This cap closes the top of a small housing that holds a motor and, beside it, a propeller shaft. Datum: the housing's top face on the shaft's axis; the motor's axis is at x -7.2.

- The housing's outline is two joined circles, of radius 7.33 round the shaft and 5.63 round the motor.
- Three pockets in its outer wall, 4.6 wide and 1.05 deep, run down to z -5.9. Two are at ±61° from +x round the shaft, the third at the motor's far side. The first two have a ledge facing down at z -4.7.
- A bearing tube, 4.9 in diameter, rises to z 2.7. Above it turns a 5.4 mm propeller hub, from z 3.3 up.
- The motor's 5 mm end boss is flush with the datum and must not rise. Its two leads, 0.6 mm thick, leave the boss's side at z -0.4 and run outward over the motor's can, whose top is at z -1.4.
- Blades pass at z 5 within 11 mm of the shaft.

The air is warm, and there are knocks. 400,000 a year.

With two downward ledges on offer, the cap can hold itself without screws. I mould it in ABS, which is springy enough for a snap and stiff enough to hold the motor down.

Three tabs, 4.4 mm wide and 1 mm thick, fill the pockets flush with the wall. The two beside the shaft carry inward barbs that catch about 0.39 mm under the ledges. The tabs follow the wall's curve, so their inner edges lie 0.77 mm from the neutral axis. With 4.75 mm of free length the strain there is 3 x 0.77 x 0.39/4.75² = 4.0%: high, but under the 6% or so that snap-fit tables give for ABS, so fine for a piece fitted once or twice. A window through the plate above each barb lets the mould form it without a slide.

The plate is 0.95 mm thick. A collar 8.2 mm across, 4.7 mm high, surrounds the foot of the turning hub. Over the motor a raised lid stands 2.25 mm above the boss, and a 1.6 mm post inside it bears on the motor's boss. The leads don't enter the lid, for the boss all but closes its 5.1 mm hollow: they pass under the plate, with 0.1 mm to spare.

CAD program (build123d, mm):

```python
"""Pod cap. The housing's top face, the brief's datum, is at z 38.1 here; x and y are the brief's."""

import math
from build123d import *

WALL = 1.0
THIN = 0.95
DRAFT = 0.7
SHUT = 3  # lean of the edges of slots and windows, where one half of a mould shuts on the other
BARREL_R, MOTOR_BARREL_R = 7.5, 5.8
POD_Z = 24.3
POD_TOP = 38.1
TAB_ANGLE = 61
TAB_W = 4.4
TAB_T = 1
TAB_Z = 32.4
BARB = 0.45
BARB_W = 2
BRIDGE_Z = 33.4
COLLAR_D, COLLAR_TOP, COLLAR_ROUND, LID_D, LID_TOP, LID_ROUND = 8.2, 42.8, 0.6, 7.1, 41.3, 0.9
MODULE = 0.3
PINION_TEETH = 10
GEAR_TEETH = 38
CENTRES = MODULE * (PINION_TEETH + GEAR_TEETH) / 2


def tan(angle):
    return math.tan(math.radians(angle))


def one(shape):
    """The result of a boolean as one shape."""
    solids = [s for part in (shape if isinstance(shape, list) else [shape]) for s in part.solids()]
    return solids[0] if len(solids) == 1 else Compound(solids)


def join(first, *rest):
    return one(first.fuse(*rest))


def less(first, *rest):
    return one(first.cut(*rest))


def common(a, b):
    return one(a.intersect(b))


def inset(points, by):
    """A polygon with each side moved inward."""
    turn = math.copysign(1, sum(a[0] * b[1] - a[1] * b[0] for a, b in zip(points, [*points[1:], points[0]])))
    out = []
    for k, p in enumerate(points):
        u, v = (Vector(p) - Vector(points[k - 1])).normalized(), (Vector(points[(k + 1) % len(points)]) - Vector(p)).normalized()
        way = Vector(-u.Y - v.Y, u.X + v.X) * (turn * by / (1 + u.dot(v)))
        out.append((p[0] + way.X, p[1] + way.Y))
    return out


def tiers(points, levels, at=Plane.XY):
    """A solid through (z, inset) levels of one polygon."""
    return Solid.make_loft([at * Wire.make_polygon([(x, y, z) for x, y in inset(points, by)]) for z, by in levels], ruled=True)


def prism(points, z0, z1, draft=DRAFT, at=Plane.XY):
    """A polygon drawn at z0 that narrows toward z1."""
    return tiers(points, [(z0, 0), (z1, abs(z1 - z0) * tan(draft))], at)


def block(x0, x1, y0, y1, z0, z1, draft=DRAFT):
    return prism([(x0, y0), (x1, y0), (x1, y1), (x0, y1)], z0, z1, draft)


def post(x, y, d, z0, z1, draft=DRAFT, at=Plane.XY):
    """A round of diameter d at z0 that narrows toward z1."""
    base, high = Plane(at.from_local_coords((x, y, z0)), z_dir=at.z_dir * math.copysign(1, z1 - z0)), abs(z1 - z0)
    return Solid.make_cone(d / 2, d / 2 - high * tan(draft), high, base) if draft else Solid.make_cylinder(d / 2, high, base)


TOP_R = [r - (POD_TOP - POD_Z) * tan(DRAFT) for r in (BARREL_R, MOTOR_BARREL_R)]
TABS = [(Rot(0, 0, TAB_ANGLE), TOP_R[0]), (Rot(0, 0, -TAB_ANGLE), TOP_R[0]), (Pos(-CENTRES, 0) * Rot(0, 0, 180), TOP_R[1])]


def twin(radii, z0, z1, draft=DRAFT):
    return join(post(0, 0, 2 * radii[0], z0, z1, draft), post(-CENTRES, 0, 2 * radii[1], z0, z1, draft))


def sector(r0, r1, width, z0, z1, draft=0.6):
    """Part of a ring about z, on +x, with parallel sides; it narrows toward z1."""
    ring = less(post(0, 0, 2 * r1, z0, z1, draft), post(0, 0, 2 * r0, z0, z1, -draft))
    return common(ring, block(1, r1 + 1, -width / 2, width / 2, z0, z1, draft))


def cap_windows():
    r, z0, z1 = TOP_R[0], BRIDGE_Z - 0.05, POD_TOP + 2
    window = common(sector(r - 1.85, r, BARB_W, z0, z1, -SHUT), post(0, 0, 2 * (r - TAB_T + 0.04), z0, z1, -0.5))
    return [window.moved(at) for at, _ in TABS[:2]]


def cap_hollows():
    return [post(0, 0, COLLAR_D - 2, POD_TOP, COLLAR_TOP), less(post(-CENTRES, 0, LID_D - 2 * WALL, POD_TOP, LID_TOP - THIN, 3), post(-CENTRES, 0, 1.6, POD_TOP, LID_TOP, -DRAFT))]


top, inner = POD_TOP + THIN, TOP_R[0] - TAB_T
ring = Solid.revolve(Face(Plane.XZ * Wire.make_polygon([(inner - BARB, BRIDGE_Z - 0.05), (inner - BARB, BRIDGE_Z - 0.3), (inner + 0.1, TAB_Z), (inner + 0.5, TAB_Z), (inner + 0.5, BRIDGE_Z - 0.05)])), 360, Axis.Z)
barb = common(ring, block(1, 10, -BARB_W / 2, BARB_W / 2, TAB_Z - 1, POD_TOP, 0))
with BuildPart() as cap:
    add(twin(TOP_R, POD_TOP, top - 0.25, 0))
    add(twin(TOP_R, top - 0.25, top, 45))
    for x, d, high, radius in ((0, COLLAR_D, COLLAR_TOP, COLLAR_ROUND), (-CENTRES, LID_D, LID_TOP, LID_ROUND)):
        boss = post(x, 0, d, top - 0.5, high, 1)
        add(boss.fillet(radius, boss.edges().group_by(Axis.Z)[-1]))
    add(block(-CENTRES - 4.2, -CENTRES - 3, -1, 1, top - 0.5, LID_TOP - 0.8))
    add(cap_hollows(), mode=Mode.SUBTRACT)
    add([sector(r - TAB_T, r, TAB_W, POD_TOP, TAB_Z).moved(at) for at, r in TABS])
    add([barb.moved(at) for at, _ in TABS[:2]])
    add(cap_windows(), mode=Mode.SUBTRACT)  # a window over each barb

result = cap.part
```
